A frameless motor in a robot's forearm drives a strain-wave gear on the same axis. We need the shaft that joins them, 60 a year. Positions are from the gear's back face, positive into the gear.

- Wave generator: 18 mm bore, from 2 to 10.
- One bearing, 20 × 32 × 7 mm, from −10 to −3. A fixed ring of 30 mm bore lies between it and the gear.
- Magnet rotor: 19.04 mm bore, from −25 to −13. It turns in a stator with a gap of 0.4 mm.
- Brake disc: 19.04 mm bore, from −41.5 to −33.5.
- A cable tube of 12.7 mm passes through the centre and hardly turns.
- Speed is 1,200 rev/min and torque under 1 N m. The gear pushes or pulls along the axis with up to 80 N.

Torque is trivial here. What counts is that a thin, hollow shaft on one bearing keeps the magnets centred in a 0.4 mm gap. Steel is about three times as stiff as aluminium, so the shaft is 42CrMo4.

It is turned and drilled through at 14 mm, which clears the cable tube by 0.65 mm. The diameters step down from a 23.6 mm collar, so every part slides on from its own end:

- toward the gear, 18.05 mm, a press fit for the wave generator;
- toward the motor, 20.01 mm for the bearing, then 19 mm for rotor and disc, which are bonded.

The collar separates bearing and wave generator. Thrust toward the motor passes through it into the inner ring. Pull the other way is held by the bearing's press fit. The thinnest wall is 2 mm, under the wave generator.

The model, in CadQuery:

```python
"""Forearm rotor shaft."""

import cadquery as cq

PRESS = 0.05
RING_PRESS = 0.01
SMALL = {"bore": 18, "way": 14}
ROLL_STACK = {"height": 12, "journal": 20}
STACK_FLOOR = 10
LEAD_ROOM = 7.5
RETAINER_RECESS = (52, 3)
ROTOR_BEARING = (-RETAINER_RECESS[1] - 7, -RETAINER_RECESS[1])


def brake_place(stack):
    """The height of the brake's mounting face behind the motor, measured from the gear's back face."""
    return -STACK_FLOOR - 3 - stack["height"] - LEAD_ROOM


unit = SMALL
stack = ROLL_STACK

r, end = stack["journal"] / 2, brake_place(stack) - 9
bore, (back, collar) = unit["way"] / 2, ROTOR_BEARING
seat = unit["bore"] / 2 + PRESS / 2
shaft = (
    cq.Workplane("XZ")
    .polyline([
        (bore, end),
        (r - 1, end),
        (r - 0.5, end + 0.5),
        (r - 0.5, back - 1),
        (r + RING_PRESS / 2, back - 0.5),
        (r + RING_PRESS / 2, collar),
        (r + 1.8, collar),
        (r + 1.8, 2),
        (seat, 2),
        (seat, 10 - 0.5),
        (seat - 0.5, 10),
        (bore, 10),
    ])
    .close()
    .revolve(360, (0, 0), (0, 1))
)

result = shaft
```
